In the wrist of a welding robot, two toothed belts are slid sideways on to their pulleys. Something must then close the open end of the driving pulley, so that the belt can't walk off. That is this part; 800 are needed a year.

The pulley has 20 teeth and is 30.7 mm over their tips. The belt's back stands 1.7 mm above that, and the belt is 9 mm wide. The pulley ends flush with its 15 mm shaft, which has an M4 thread, 8 mm deep, in its end. A second belt runs 5 mm beyond the pulley's end at the same distance from the axis, and the part must not touch it. The shaft turns at up to 6000 rpm in a dry, closed room. The belt only leans lightly against the part, which must come off again whenever the belt is changed.

A flat disc does the whole job. With the belt on, its back is 30.7 + 2 × 1.7 = 34.1 mm across, so a 35 mm disc covers the belt's full edge and stands just proud of it.

It is 1 mm thick, which leaves 4 mm to the second belt. The belt only leans on it, and the pulley's end supports all but the outer 2 mm, so nothing thicker is needed.

One 4.2 mm hole in the middle takes an M4 screw into the shaft's end. With a single screw on the axis, the disc stays balanced at 6000 rpm and comes off in seconds.

I choose stainless 304 sheet because it needs no coating that a belt could rub off. The discs are laser-cut, and tumbling takes the sharp edge away, which would otherwise shave the belt. Turning them from bar would waste most of the metal.

The model, in FreeCAD:

```python
"""Pulley flange. Goes on after the belt."""

import FreeCAD as App
import Part
from FreeCAD import Vector

DIAMETER = 35
THICKNESS = 1
HOLE = 4.2

flange = Part.makeCylinder(DIAMETER / 2, THICKNESS)
result = flange.cut(Part.makeCylinder(HOLE / 2, THICKNESS))
Part.show(result)
```
